Beside the main front cover of a laboratory centrifuge, a second cover has to close the front of the cooling bay and carry on the same outline; it bears only knocks and wiping with detergent or 70% ethanol, and must be flame-retardant. In mm from the spindle (x forward, y right) and the bench (z up), it stands on a 3 mm steel bulkhead's face at x 294, between the main cover's edge at y 282.5 and the casing's outer side at y 462.5, and the bulkhead has 5.5 mm holes at y 305 and 440, z 72 and 314, open from behind. The outline to match has its underside at z 16, a toe at x 320 up to z 31, a front from x 331, z 32 to x 362, z 218, and then a 104 mm radius back to x 306, z 328, where a top cap begins; the joint with the cap slopes from there down to the bulkhead's face at z 299; yearly need: 2,000.

The cover must match a curved neighbour and show a clean front, so it is moulded in flame-retardant ABS with 3 mm walls. It is an open shell that leaves the tool forward, and its sides lean by 0.6° for release. How the ABS stands ethanol is to be tested.

At the bulkhead it is 179.7 mm wide, which leaves a 0.3 mm joint to the main cover and ends flush with the casing. As the main cover's side leans too, the joint opens to about 1.7 mm at the front.

Four bosses run from the front wall back to the bulkhead. The screws enter from behind, so no heads show. A 4.8 x 16 mm screw passes 3 mm of steel and bites 13 mm into the boss. At the bulkhead, the bosses are 8.5 mm across with a 4.1 mm pilot hole.

Their drafts thicken the bosses' own walls from 2.2 mm there to as much as 3 mm at the front wall. That is as thick as the front itself, where 60% or so is usual, and sink marks would spoil the clean front. The front wall is therefore thinned to 2 mm in a ring about 2.5 mm wide round each boss and at the end of its pilot hole. The largest ball that fits into a boss's root shrinks from 3.8 to 3.2 mm at the lower bosses, and from about 4.3 to 3.6 mm at the upper ones, which meet the curve at a slant. Boss walls of 60% on a plain 3 mm front would do no better. The ABS must hold its flame rating at 2 mm.

The front has a fine spark-eroded texture, VDI 3400 Ref 27, to hide what sinking is left. The sides stay smooth, so that they still release. The main cover's designer is asked for the same texture, so that the two fronts match.

The side edges have a 4 mm radius outside and 1 mm inside, which keeps the wall at 3 mm round the corner.

CAD program (CadQuery, mm):

```python
"""Narrow cover."""

from math import radians, tan
import cadquery as cq

WALL = 3
BOSS_D = 8.5
PILOT_D = 3.9
THIN = 2  # the front wall round the bosses and at the ends of their pilot holes, against sink marks
THIN_D = 15  # across each thinned spot, before its draft
HALF = 282.5
RIGHT = 462.5
SEAM = 294
NARROW_SCREWS = [(SEAM, y, z) for y in (305, 440) for z in (72, 314)]
COVER_FOOT = 16
SLANT = [(SEAM, 299), (SEAM + 16, 339)]  # where this cover meets the top cap

NOSE = [(280, COVER_FOOT - 0.3), (320, COVER_FOOT + 0.5), (321, 31), (331, 32), (374.5, 296), (280, 340)]
NOSE_R = 104


def nose_form(y0, y1, inset=0):
    """A front cover as a solid; with an inset, the room in it."""
    lean = 100 * tan(radians(0.6))
    profile = cq.Workplane("XZ", origin=(0, y1 + 1, 0)).polyline(NOSE).close()
    if inset:
        profile = profile.offset2D(-inset, "intersection")
    form = profile.extrude(y1 - y0 + 2).edges(">X").fillet(NOSE_R - inset)

    y0, y1 = y0 + inset, y1 - inset
    sides = (
        cq.Workplane("XY")
        .polyline([(SEAM, y0), (SEAM + 100, y0 + lean), (SEAM + 100, y1 - lean), (SEAM, y1)])
        .close()
        .extrude(400)
    )
    return (
        form.intersect(sides)
        .edges()
        .filter(lambda e: e.BoundingBox().ylen < 2 and e.Center().x > SEAM + 1 and e.Center().z > 40)
        .fillet(4 - inset)
    )


def behind_covers():
    """All that lies behind the rim of the front covers."""
    return (
        cq.Workplane("XZ", origin=(0, 600, 0))
        .polyline([(200, -50), (SEAM, -50), *SLANT, (SLANT[1][0], 420), (200, 420)])
        .close()
        .extrude(1000)
    )


def bosses(starts, way, length, within):
    """The room within a moulding, less drafted screw bosses that run into its wall."""
    room = within
    for p in starts:
        start = cq.Vector(*p)
        post = cq.Solid.makeCone(BOSS_D / 2, BOSS_D / 2 + length * tan(radians(0.6)), length, start, way)
        pilot = cq.Solid.makeCone(
            PILOT_D / 2 + 0.1, PILOT_D / 2 + 0.1 - length * tan(radians(0.55)), length, start, way
        )
        room = room.cut(cq.Workplane(obj=post).cut(cq.Workplane(obj=pilot)))
    return room


def narrow_form(inset=0):
    return nose_form(HALF + 0.3, RIGHT, inset)


room = narrow_form(WALL).union(behind_covers())
thin_room = narrow_form(THIN)
for p in NARROW_SCREWS:  # the boss then fills the middle of its spot, which leaves a ring and the pilot hole's end
    spot = cq.Solid.makeCone(
        THIN_D / 2, THIN_D / 2 - 50 * tan(radians(0.6)), 50, cq.Vector(*p), cq.Vector(1, 0, 0)
    )
    room = room.union(thin_room.intersect(cq.Workplane(obj=spot)))
result = narrow_form().cut(bosses(NARROW_SCREWS, cq.Vector(1, 0, 0), 50, room))
```
